Please design the hub that takes a servo motor's plain shaft and drives a sun gear. z = 0 is its front face, against the sun's teeth.

The sun's shank is 18.04 mm, 24 mm long, with a hard 18.08 mm knurl at its root. Around the hub's front lies a 32 mm bore, up to z = 25.5. A 35 × 62 × 9 ball bearing sits from z = 33 to 42 and must hold the hub both ways. A seal lip runs on 35 mm between z = 44 and 51. A split collar, 27 mm bore and 18 mm wide, sits from z = 55.5 and squeezes the hub onto the motor's shaft; it must not wander while slack.

That shaft is 22 mm, h6 or k6, and reaches in as far as z = 24.5; the motor's mounting face stands at z = 91.5, and its pilot reaches in to z = 84.5. Torque peaks at 70 N m at 3,000 rpm. 1,500 hubs a year.

Sun, bearing and motor shaft must share one axis, so the journal and both bores are ground in one holding. The hub is turned from 42CrMo4 bar, and only the seal land is hardened. That leaves the nose soft enough for the sun's knurl to cut into.

The nose is 30 mm, 1 mm clear of the bore around it, with an 18 mm seat. A 41 mm shoulder and a circlip hold the bearing's inner ring. The seal land is 34.97 mm, so the bearing slides over it without scoring it.

Behind the seal the hub steps down to 26.98 mm. With a 22.03 mm bore the wall is 2.5 mm, and four 1.5 mm slots make fingers that close on the shaft. The slots start at z = 52, 1 mm behind the seal, so grease cannot reach them. A circlip groove at z = 73.7 keeps the slack collar in place. The 22 mm bore ends at z = 23.5. A bore that ended at z = 24.5, just where the longest shaft ends, would leave no gap for tolerances, and such a shaft could meet the bore's floor before the motor seats. As it is, the shaft stops 1 mm short of the floor and 0.5 mm short of the sun's shank, whose last 0.5 mm stands out of its seat.

The part in CadQuery (millimetres):

```python
"""Input hub."""

import cadquery as cq

EDGE = 0.3  # broken edges
LEAD = 0.5  # lead-in of bores, spigots and journals
JOURNAL_OVER = 0.01
LAND_UNDER = 0.03  # h8 seal lands, which the bearings pass without scoring them
RELIEF_W, RELIEF_RAMP, RELIEF_DEPTH, RELIEF_R = 2.5, 1.1, 0.3, 0.6  # DIN 509 E run-out at a ground shoulder
STEP_R = 0.5  # root of a step in a shaft
GEAR_Z = 49  # middle of the gears, from the mounting face
SUN_W = 24
INPUT_BEARING = dict(bore=35, outer=62, width=9, ball=6, balls=14)  # 16007
INPUT_SEAL = dict(bore=35, outer=52, width=7)  # DIN 3760 AS
HUB_CLIP = dict(groove=33, slot=1.6, thick=1.5, lug=5.6, back=3.9, gap=5, hole=2.5)  # DIN 471 35 x 1.5
COLLAR_CLIP = dict(groove=25.6, slot=1.3, thick=1.2, lug=4.6, back=3.1, gap=4, hole=2)  # DIN 471 27 x 1.2
HOUSING_L = 72.5
COVER_L = 34.5
INPUT_BEARING_Z = 21.5
ADAPTER_L = 45.5
ADAPTER_Z = HOUSING_L + COVER_L
MOTOR_SHAFT_D, MOTOR_SHAFT_L = 22, 67  # servo shaft 22, up to 67 from the motor face
CLAMP_Z = ADAPTER_L - 27
SUN_Z = GEAR_Z - SUN_W / 2
SUN_SEAT_D = 18
COLLAR_D = 62
COLLAR_BORE = 27
COLLAR_W = 18
HUB_Z = SUN_Z + SUN_W
HUB_NOSE_D, HUB_SHOULDER_D, HUB_SHOULDER_W, HUB_L = 30, 41, 3, 77.5
HUB_JOURNAL_D, HUB_LAND_D = INPUT_BEARING["bore"] + JOURNAL_OVER, INPUT_SEAL["bore"] - LAND_UNDER
HUB_BEARING_Z = HOUSING_L + INPUT_BEARING_Z - HUB_Z
HUB_CLIP_Z = HUB_BEARING_Z + INPUT_BEARING["width"]
HUB_COLLAR_Z = ADAPTER_Z + CLAMP_Z - COLLAR_W / 2 - HUB_Z
HUB_CONE_D, HUB_CONE_L = 32, 2.5  # leads the seal's lip onto the journal
HUB_CLAMP_D = COLLAR_BORE - 0.02
COLLAR_CLIP_Z = HUB_COLLAR_Z + COLLAR_W + 0.2  # its circlip keeps the slack collar from wandering
HUB_BORE_D = MOTOR_SHAFT_D + 0.03  # F7, +0.020 to +0.041, for an h6 or k6 shaft
HUB_BORE_GAP = 1  # from the longest motor shaft to the bore's floor; the sun's shank takes up half of it
HUB_BORE_Z = ADAPTER_Z + ADAPTER_L - MOTOR_SHAFT_L - HUB_BORE_GAP - HUB_Z
HUB_SLOT_W, HUB_SLOT_L = 1.5, 25.5  # four slots, which run past the collar and stop short of the seal


class Round(float):
    """A corner's radius, where a plain number is its chamfer."""


def broken_corner(corners, k):
    """The (radius, z) points that stand for corner k: itself, or the two ends of its chamfer or round."""
    d, z, *size = corners[k]
    if not size:
        return [(d / 2, z)]
    sides = [cq.Vector((other[0] - d) / 2, other[1] - z).normalized() * size[0] for other in (corners[k - 1], corners[(k + 1) % len(corners)])]
    return [(d / 2 + side.x, z + side.y) for side in sides]


def half_section(*corners):
    """Half the section of a turned piece, from corners (diameter, z) or (diameter, z, chamfer or Round)."""
    rounds = [c for c in corners if isinstance(c[-1], Round)]
    points = [p for k, c in enumerate(corners) for p in ([(c[0] / 2, c[1])] if c in rounds else broken_corner(corners, k))]
    section = cq.Sketch().polygon([*points, points[0]])
    for d, z, radius in rounds:
        section = section.reset().vertices(cq.selectors.NearestToPointSelector((d / 2, z, 0))).fillet(radius)
    return section.reset()


def relief(d, shoulder_z, way):
    """Corners of the run-out from a journal to its shoulder; the journal lies on the side way (1 or -1) of it."""
    floor_d = d - 2 * RELIEF_DEPTH
    return [(d, shoulder_z + way * RELIEF_W), (floor_d, shoulder_z + way * (RELIEF_W - RELIEF_RAMP)), (floor_d, shoulder_z, Round(RELIEF_R))]


def groove(d, floor_d, z_from, z_to):
    """Corners of a square groove in a face of diameter d."""
    return [(d, z_from), (floor_d, z_from), (floor_d, z_to), (d, z_to)]


shoulder_z, clip_to = HUB_BEARING_Z - HUB_SHOULDER_W, HUB_CLIP_Z + HUB_CLIP["slot"]
section = half_section(
    (SUN_SEAT_D, 0, LEAD), (HUB_NOSE_D, 0, LEAD), (HUB_NOSE_D, shoulder_z, Round(STEP_R)), (HUB_SHOULDER_D, shoulder_z, EDGE),
    (HUB_SHOULDER_D, HUB_BEARING_Z, EDGE), *relief(HUB_JOURNAL_D, HUB_BEARING_Z, 1)[::-1],
    (HUB_JOURNAL_D, HUB_CLIP_Z), (HUB_CLIP["groove"], HUB_CLIP_Z), (HUB_CLIP["groove"], clip_to), (HUB_LAND_D, clip_to),
    (HUB_LAND_D, HUB_COLLAR_Z - HUB_CONE_L), (HUB_CONE_D, HUB_COLLAR_Z), (HUB_CLAMP_D, HUB_COLLAR_Z, Round(STEP_R)),
    *groove(HUB_CLAMP_D, COLLAR_CLIP["groove"], COLLAR_CLIP_Z, COLLAR_CLIP_Z + COLLAR_CLIP["slot"]), (HUB_CLAMP_D, HUB_L, LEAD),
    (HUB_BORE_D, HUB_L, LEAD), (HUB_BORE_D, HUB_BORE_Z, Round(STEP_R)), (SUN_SEAT_D, HUB_BORE_Z))
hub = cq.Workplane("XZ").placeSketch(section).revolve(360, (0, 0, 0), (0, 1, 0))
slot = cq.Workplane("XY", origin=(0, 0, HUB_L - HUB_SLOT_L)).box(HUB_SLOT_W, COLLAR_D, HUB_SLOT_L, centered=(True, True, False))
hub = hub.cut(slot).cut(slot.rotate((0, 0, 0), (0, 0, 1), 90))

result = hub
```
